This lid closes a chlorinator's pressure chamber, carries the cell below and the electronics above. Datum: centre of the chamber's rim, x with the flow, z up and square to the rim. In use the rim slopes 25°, its +x end high.

The mouth is an octagon, 133.6 x 89.6 mm, with a ledge at z -8. Its outer walls, at x ±70.5 and y ±48, bulge under pressure. M5 threads wait at (±51, ±47.5). A tongue 8 mm wide stands 4 mm out from the +y wall at x 25.

Three M4 studs with 5 mm shanks come up at (20, 0), (-20, 7.5) and (50, 0), from shoulders at z -35.5, -35.5 and -36.4. Two 5 x 18 mm sensors sit dry but deep in the water at (-43, 0), tip at z -63, and (-43, -22), tip at z -53.

The power board's underside is at z -10.5, its screws at (-50, ±26) and (10, ±26). Cover posts end at z 4.5, at (±63, ±49). The cover fits round the lid on a 2 mm O-ring: it is 165 x 119 mm outside at z -6.5, and its 2.5 mm walls lean in 6°.

A heat spreader, 15 x 26 mm and 20 mm high, stands under the board at (-20, -16), its foot at z -31.3, and sheds heat to the water. An M8 power socket goes through the flange at (-68, -41). The cell's carrier, 53 mm wide, hangs under the floor, and the water must go through it, not past its sides.

At 2.5 bar the lid carries 2.8 kN, in salt water up to 45 °C. 20,000 a year.

2.8 kN on four screws would bow a flat plate, so the lid is a hollow plug that reaches 33 mm into the mouth. The floor is 3.5 mm (1.7 mm in one recess), the walls 2.8 mm, and five 3 mm ribs cross it at 20 mm pitch. They are cut down in the middle, where the board lies. It is moulded in polycarbonate, for strength in warm water.

The lid may lift a little, so the seal is radial: a 4 mm O-ring lies between the ledge and a shoulder on the plug, in a 3 mm gap, squeezed 25%. Four lips, 4 mm thick, reach down outside the walls with 0.15 mm of play and hold them against the seal. One lip has a gap for the tongue, so the lid fits one way only.

Bosses under the floor take the studs, each with a gland for its own O-ring. The sensors stand in closed pockets with 2 mm floors, so they need no seal. Two blades hang below, and each end has a pry notch.

CAD program (CadQuery, mm):

```python
"""Lid. Here z = 0 lies at the panel, 19 mm above the chamber's rim."""

import math
import cadquery as cq


def sin(angle):
    return math.sin(math.radians(angle))


def cos(angle):
    return math.cos(math.radians(angle))


def tan(angle):
    return math.tan(math.radians(angle))


NUT_D = 83
AXIS_Z = NUT_D / 2
TILT, HEAD_X, HEAD_Z = 25, -35, 108  # the panel's slope, and its centre from the middle of the pipe
HEAD = cq.Location((HEAD_X, 0, AXIS_Z + HEAD_Z), (0, 1, 0), -TILT)
LINE = cq.Location((0, 0, AXIS_Z))  # the middle of the pipe
PIPE = HEAD.inverse * LINE  # the same, seen from the head
DRAFT, PIN_DRAFT = 1, 0.6
PLAY = 0.3  # between mouldings
RIM_Z = -19
WALL = 5.5
SIDES = [(DRAFT, 70.5, 2.5), (58, 63.5, 1.5), (90, 48, 1), (122, 64, 1), (180 - DRAFT, 70.5, 1)]  # bearing, distance at the rim, draft
CROWN = 0.5  # the end walls rise so much toward the parting line
CREASE_Y, CREASE_Z, TUCK = 46.5, 27, 16  # under a line along the pipe the sides tuck in
MOUTH_WALL = 3.2
MOUTH_R = 11
LEDGE_Z = -27
TONGUE_X, TONGUE_W = 25, 8  # keys the lid: turned end for end, the lid's unbroken lip stands on it
LUGS = [(x, y) for x in (-51, 51) for y in (-47.5, 47.5)]
LID_SCREW_D = 5
HEAD_L = 165
HEAD_W = 119
HEAD_H = 25.5
HEAD_R = 14
HEAD_DRAFT = 6
COVER_WALL = 2.5
COVER_POSTS = [(x, y) for x in (-63, 63) for y in (-49, 49)]
POST_D, PILOT_D, SCREW_HOLE = 6, 2.3, 3.2  # for 2.9 mm tapping screws
LID_Z = -52
LID_T, DECK_T, LID_FLOOR, SHOULDER_Z, PLUG_DRAFT = 2.8, 4.5, 3.5, -21.5, 3
DECK_Z, DRY_Z = RIM_Z + DECK_T, LID_Z + LID_FLOOR  # top of the flange, and of the floor
LID_CORD, COVER_CORD, SQUEEZE = 4, 2, 0.2  # O-ring cords; the lid's is fitted with silicone grease
LID_SQUEEZE = 0.25  # the lid's ring follows the walls as the pressure spreads them
SEAL_Z = LEDGE_Z + LID_CORD / 2
PILLAR_D, PILLAR_Z = 12, -9.5  # each lid screw holds 700 N at 2.5 bar
LIPS = [(0, SIDES[0][1], 54), (90, SIDES[2][1], 80)]  # bearing, distance, length: they keep the flat walls from bulging off the seal
LIP_T, LIP_H, LIP_PLAY = 4, 6, 0.15
PRY_W, PRY_H = 12, 1.5  # a notch at each end, for a screwdriver to lift the lid off the rim
UPSTAND_T, UPSTAND_H = 1.5, 3.5
RIBS, RIB_T, RIB_Z, BAY_W = (-50, -30, -10, 10, 30), 3, -32, 64  # beside the board's bay the ribs rise to the flange
LID_FILLET = 1.5  # in the corners between floor, walls and ribs
BAFFLE_X, BAFFLE_T, BAFFLE_W, BAFFLE_L = -23, 3, 13.4, 54  # two blades beside the carrier send the water through it, which sweeps the gas out
WELL_X = -43
WELL_D = 9.4
PROBE_D = 5
WELL_FLOOR = 2
WELLS = {"flow": (0, -84), "heat": (-22, -74)}  # dry pockets in the water: y, and z of the tip
FORK_XS, FORK_Y, FORK_D, FORK_H = (-44.2, -40.5, -36.8), -28, 2.2, 9  # three pins hold the sensors' leads down, clear of the board
JACK_AT, JACK_D = (-68, -41), 8  # panel socket for a 5.5 x 2.1 DC plug
POWER_Z = -29.5
POWER_POSTS = [(x, y) for x in (RIBS[0], RIBS[3]) for y in (-26, 26)]
SINK_AT = (-20, -16)
SINK = (15, 26, 20)
PAD_T = 1
SINK_Z = POWER_Z - PAD_T * (1 - SQUEEZE) - SINK[2]
PLATE_T = 0.91
CARRIER_W = 53
CARRIER_T = 2.5
TAB_Z = LID_Z - CARRIER_T
TAB_X = 20
STUD_Y = 7.5
GAS_PROBE_X = 50  # a third stud stands in the chamber's highest corner: it falls dry 6 mm before the plates do
STUDS = [(TAB_X, 0), (-TAB_X, STUD_Y), (GAS_PROBE_X, 0)]
SHANK_D = 5
STUD_CORD = 1.5
BOSS_D = 11.5
STUD_Z = TAB_Z - PLATE_T
BOSS_ZS = (TAB_Z, TAB_Z, STUD_Z)  # the probe's head bears on its boss without a tab


def level(z):
    return cq.Workplane("XY", origin=(0, 0, z))


def turned(profile):
    """A solid of revolution about z through the points (r, z)."""
    return cq.Workplane("XZ").polyline(profile).close().revolve(360, (0, 0), (0, 1))


def cones(points, z, bottom_r, top_r, height):
    """Upright cones that stand on that level."""
    cone = cq.Solid.makeCone(bottom_r, top_r, height)
    return level(z).pushPoints(points).eachpoint(lambda at: cone.moved(at), True)


def tuck_plane(wall):
    """The chamber's side under the crease on the +y side, facing out."""
    side = PIPE * cq.Location((0, CREASE_Y, CREASE_Z), (1, 0, 0), -90 - TUCK)
    return cq.Workplane(cq.Plane(side * cq.Location((0, 0, -wall))))


def mouth(inset, z, rounded=True):
    """The octagon of the chamber's rim, so far inside its outer face and laid on that level."""
    lines = [(0, SIDES[0][1] - CROWN), *(side[:2] for side in SIDES[1:-1]), (180, SIDES[-1][1] - CROWN)]
    corners = [(((p - inset) * sin(b) - (q - inset) * sin(a)) / sin(b - a), ((q - inset) * cos(a) - (p - inset) * cos(b)) / sin(b - a))
               for (a, p), (b, q) in zip(lines, lines[1:])]
    sketch = cq.Sketch().polygon([*corners, *((x, -y) for x, y in reversed(corners)), corners[0]])
    if rounded:
        sketch = sketch.vertices().fillet(MOUTH_R - inset)
    return level(z).placeSketch(sketch)


def plug(inset, top, bottom, draft=PLUG_DRAFT, rounded=True):
    """A tapered octagon between two levels; inset is measured at the seal."""
    return mouth(inset + (SEAL_Z - top) * tan(draft), top, rounded).extrude(bottom - top, taper=draft)


def skirt(inset, z):
    """The head's outline at that level, so far inside its outer face."""
    inset += (z + HEAD_H) * tan(HEAD_DRAFT)
    sketch = cq.Sketch().rect(HEAD_L - 2 * inset, HEAD_W - 2 * inset).vertices().fillet(HEAD_R - inset)
    return level(z).placeSketch(sketch)


LID_EDGE = COVER_WALL + PLAY
UPSTAND = COVER_WALL + COVER_CORD * (1 - SQUEEZE) + COVER_CORD / 2 * tan(HEAD_DRAFT)
NOSE = MOUTH_WALL + LID_CORD * (1 - LID_SQUEEZE)
GLAND_R, GLAND_L = SHANK_D / 2 + STUD_CORD * (1 - SQUEEZE), STUD_CORD + 0.7


def lip(length):
    """A lip under the lid's flange; its inner face, with a lead-in, lies at x = 0."""
    return (
        level(RIM_Z)
        .center(LIP_T / 2, 0)
        .rect(LIP_T, length)
        .extrude(-LIP_H, taper=PIN_DRAFT)
        .faces("<Z")
        .edges("<X")
        .chamfer(1)
    )


def baffles():
    return (
        level(LID_Z)
        .center(BAFFLE_X, CARRIER_W / 2 + PLAY + BAFFLE_W / 2)
        .rect(BAFFLE_T, BAFFLE_W)
        .extrude(-BAFFLE_L, taper=PIN_DRAFT)
        .cut(tuck_plane(WALL + 1).rect(300, 300).extrude(100))
        .edges("|X")
        .edges("<Z")
        .fillet(2)
        .mirror("XZ", union=True)
    )


def dry_room():
    """The hollow of the plug: six compartments with rounded corners between the ribs, and the board's bay across them."""
    hollow = plug(NOSE + LID_T, DECK_Z, DRY_Z, rounded=False)
    depth = DECK_Z - RIB_Z
    top_y, low_y = BAY_W / 2, BAY_W / 2 - depth * tan(PLUG_DRAFT)
    section = (
        cq.Sketch()
        .polygon([(-top_y, 0), (-low_y, -depth), (low_y, -depth), (top_y, 0), (-top_y, 0)])
        .vertices("<Y")
        .fillet(3)
    )
    bay = (
        cq.Workplane("YZ", origin=(0, 0, DECK_Z))
        .placeSketch(section)
        .extrude(2 * RIB_T - RIBS[0], both=True)
        .intersect(hollow)
    )
    ribs = (
        level(DRY_Z)
        .pushPoints([(x, 0) for x in RIBS])
        .rect(RIB_T, HEAD_W)
        .extrude(DECK_Z - DRY_Z, taper=PIN_DRAFT)
    )
    return hollow.cut(ribs).edges("not >Z").fillet(LID_FILLET).union(bay)


part = skirt(LID_EDGE, DECK_Z).extrude(-DECK_T, taper=DRAFT)
for bearing, distance, length in LIPS:
    for turn in (bearing, bearing + 180):
        part = part.union(lip(length).translate((distance + LIP_PLAY, 0, 0)).rotate((0, 0, 0), (0, 0, 1), turn))
part = (
    part.union(skirt(UPSTAND, DECK_Z).extrude(UPSTAND_H, taper=DRAFT))
    .cut(skirt(UPSTAND + UPSTAND_T, DECK_Z).extrude(UPSTAND_H, taper=-DRAFT))
    .union(cones(LUGS, DECK_Z, PILLAR_D / 2, PILLAR_D / 2 - 0.2, PILLAR_Z - DECK_Z))
    .union(plug(MOUTH_WALL + PLAY, RIM_Z, SHOULDER_Z, DRAFT))
    .union(plug(NOSE, SHOULDER_Z, LID_Z))
    .cut(dry_room())
    .union(baffles())
)

post_h = POWER_Z - DRY_Z
pilot_r = (PILOT_D + 0.1) / 2
part = (
    part.union(cones(POWER_POSTS, DRY_Z, POST_D / 2 + 0.25, POST_D / 2, post_h))
    .cut(cones(POWER_POSTS, DRY_Z, pilot_r - post_h * tan(PIN_DRAFT), pilot_r, post_h))
    .cut(cones(POWER_POSTS, POWER_Z - 0.6, PILOT_D / 2, PILOT_D / 2 + 0.4, 0.6))
)

# The floor is thin under the heat spreader.
part = part.cut(
    level(SINK_Z).center(*SINK_AT).rect(SINK[0] + PLAY, SINK[1] + PLAY).extrude(DRY_Z + LID_FILLET - SINK_Z)
)

# The pry notches, one of them over the gate on the body's rim, and the gap for the body's tongue.
pry_low = PRY_W + 2 * (PRY_H + LIP_H) * tan(PIN_DRAFT)
part = part.cut(
    level(RIM_Z - LIP_H)
    .rarray(2 * (SIDES[0][1] - MOUTH_WALL) + PRY_W, 1, 2, 1)
    .rect(pry_low, pry_low)
    .extrude(PRY_H + LIP_H, taper=PIN_DRAFT)
)
spread = 2 * LIP_H * tan(5)
part = part.cut(
    level(RIM_Z - LIP_H)
    .center(TONGUE_X, SIDES[2][1] + LIP_T / 2)
    .rect(TONGUE_W + 2 * PLAY + spread, LIP_T + 1 + spread)
    .extrude(LIP_H, taper=5)
)
part = part.union(cones([(x, FORK_Y) for x in FORK_XS], DRY_Z, FORK_D / 2, FORK_D / 2 - 0.15, FORK_H))

# Stud bosses, each with the gland of an O-ring and its lead-in.
for (x, y), z in zip(STUDS, BOSS_ZS):
    gland = turned([(0, 0), (GLAND_R + 0.25, 0), (GLAND_R, 0.6), (GLAND_R, GLAND_L), (SHANK_D / 2 + 0.04, GLAND_L),
                    (SHANK_D / 2 + 0.09, DRY_Z - z), (0, DRY_Z - z)])
    part = part.union(level(z).center(x, y).circle(BOSS_D / 2).extrude(LID_Z - z)).cut(gland.translate((x, y, z)))

for y, tip in WELLS.values():
    depth = DRY_Z - tip - WELL_FLOOR
    part = part.union(
        cones([(WELL_X, y)], tip, WELL_D / 2 - (LID_Z - tip) * tan(PIN_DRAFT), WELL_D / 2, LID_Z - tip)
    ).cut(
        cones([(WELL_X, y)], tip + WELL_FLOOR, PROBE_D / 2 + 0.05, PROBE_D / 2 + 0.05 + depth * tan(PIN_DRAFT), depth)
    )

part = (
    part.cut(cones(LUGS, RIM_Z, LID_SCREW_D / 2 + 0.25, LID_SCREW_D / 2 + 0.35, PILLAR_Z - RIM_Z))
    .cut(level(DECK_Z).pushPoints(COVER_POSTS).circle(SCREW_HOLE / 2).extrude(-DECK_T))
    .cut(level(DECK_Z).center(*JACK_AT).circle(JACK_D / 2 + 0.1).extrude(-DECK_T))
)

result = part
```
